The stator stack of a small servo motor is 41 mm long and built from these sheets, 2.28 million a year for 20,000 motors. Centred on the shaft, an eight-pole rotor of 21 mm diameter turns inside at up to 4500 rpm, and outside the stack is shrunk into an aluminium bore of 36 JS6 that must hold 0.955 N m when hot. Twelve coils, each of 76 turns of 0.25 mm wire on its own tooth, are wound in place by a needle that needs 0.8 mm of free width, past a film liner 0.125 mm thick on every slot wall.

Eight poles at 4500 rpm make 300 Hz in the iron, so I take thin electrical steel, 0.35 mm M270-35A. At millions of sheets a progressive die is the natural process. The strip carries bonding varnish, which joins the stack without marks in the narrow teeth.

The bore is 21.8 mm, leaving a 0.4 mm air gap. Each tooth is 2.6 mm wide and the slots are 4 mm deep. The ring behind a slot is 1.57 mm at its thinnest, more than the 1.3 mm of half a tooth, because a tooth's flux splits both ways there.

The slot mouth is 1.35 mm: two liner thicknesses and a 1.1 mm lane for the needle. One closed ring keeps all twelve teeth in place without joints. The outside is 36.05 mm, ground once on the bonded stack to within 0.005 mm each way, since stamped edges vary more than that.

CAD program (CadQuery, mm):

```python
"""Lamination."""

from math import cos, radians, sin
import cadquery as cq

TEETH = 12
STATOR_D = 36.05
STATOR_BORE = 21.8
SHEET_T = 0.35
TOOTH_W, TOOTH_FROM, TOOTH_TO, SLOT_R = 2.6, 11.9, 15.9, 0.25
HALF_PITCH = 180 / TEETH
LINER_T = 0.125
NEEDLE_LANE = 1.1  # left between two coils, and between the liner's lips, for the winding needle
SLOT_MOUTH = NEEDLE_LANE + 2 * LINER_T


def polar(r, angle):
    return r * cos(radians(angle)), r * sin(radians(angle))


def turned(point, angle):
    c, s = polar(1, angle)
    return point[0] * c - point[1] * s, point[0] * s + point[1] * c


def slot_corners(inner):
    """A slot on the x axis, from its mouth at radius inner."""
    near, far, flank, mouth = TOOTH_FROM, TOOTH_TO, TOOTH_W / 2, SLOT_MOUTH / 2
    tip = (near * sin(radians(HALF_PITCH)) - mouth) / cos(radians(HALF_PITCH))
    half = [(inner, -mouth), *[turned(c, -HALF_PITCH) for c in ((near, tip), (near, flank), (far, flank))]]
    return [*half, (far / cos(radians(HALF_PITCH)), 0), *[(x, -y) for x, y in reversed(half)]]


# every corner is rounded but those of the mouth
slot = (
    cq.Workplane("XY")
    .polyline(slot_corners(STATOR_BORE / 2 - 1))
    .close()
    .extrude(SHEET_T)
    .edges("|Z")
    .filter(lambda e: abs(abs(e.Center().y) - SLOT_MOUTH / 2) > 0.01)
    .fillet(SLOT_R)
)

sheet = cq.Workplane("XY").circle(STATOR_D / 2).circle(STATOR_BORE / 2).extrude(SHEET_T)
for i in range(TEETH):
    sheet = sheet.cut(slot.rotate((0, 0, 0), (0, 0, 1), HALF_PITCH + i * 360 / TEETH))

result = sheet
```
